Spacer between the two decks of a small quadcopter, and guide for its plastic nose and tail fittings.

- It holds two 1.5 mm plates 24.5 mm apart, face to face.
- An M2 × 6 screw comes through each plate into the post's end. The screws are tightened often, whenever the craft is opened.
- A nylon sleeve is pushed down over the post from one end and must grip it by friction alone. The sleeve's bore is reamed to suit, 0.03 mm under the post's diameter.
- Post and sleeve together have 6.4 mm of width.
- Light loads, strong vibration, outdoor use.
- 2,000 a year.

The sleeve needs a smooth, round, accurate surface, so a plain round post beats a hexagonal spacer. Drawn 6061-T6 rod comes at 4 mm. It is sawn, then faced, drilled and tapped at each end, and anodised.

With 4 mm the width is shared fairly: 1 mm of wall outside the M2 thread, and 1.2 mm left for the nylon round the post.

Each screw enters 4.5 mm after passing its plate. The thread is 6 mm deep, in a hole drilled to 7.5 mm, so the screw never bottoms and clamps the plate properly. The middle of the post stays solid. A 0.3 mm chamfer on both ends starts the sleeve without shaving it, and lets the post go in either way up.

The part in CadQuery (millimetres):

```python
"""Post."""

import cadquery as cq

M2 = 2
M2_PITCH = 0.4
POST_D, POST_L, POST_THREAD = 4, 24.5, 6

post = cq.Workplane("XY").circle(POST_D / 2).extrude(POST_L).edges("%CIRCLE").chamfer(0.3)
for end in (">Z", "<Z"):
    post = (
        post.faces(end)
        .workplane(origin=(0, 0, 0))
        .hole(M2, POST_THREAD)
        .faces(end)
        .workplane(origin=(0, 0, 0))
        .hole(M2 - M2_PITCH, POST_THREAD + 1.5)
    )

result = post
```
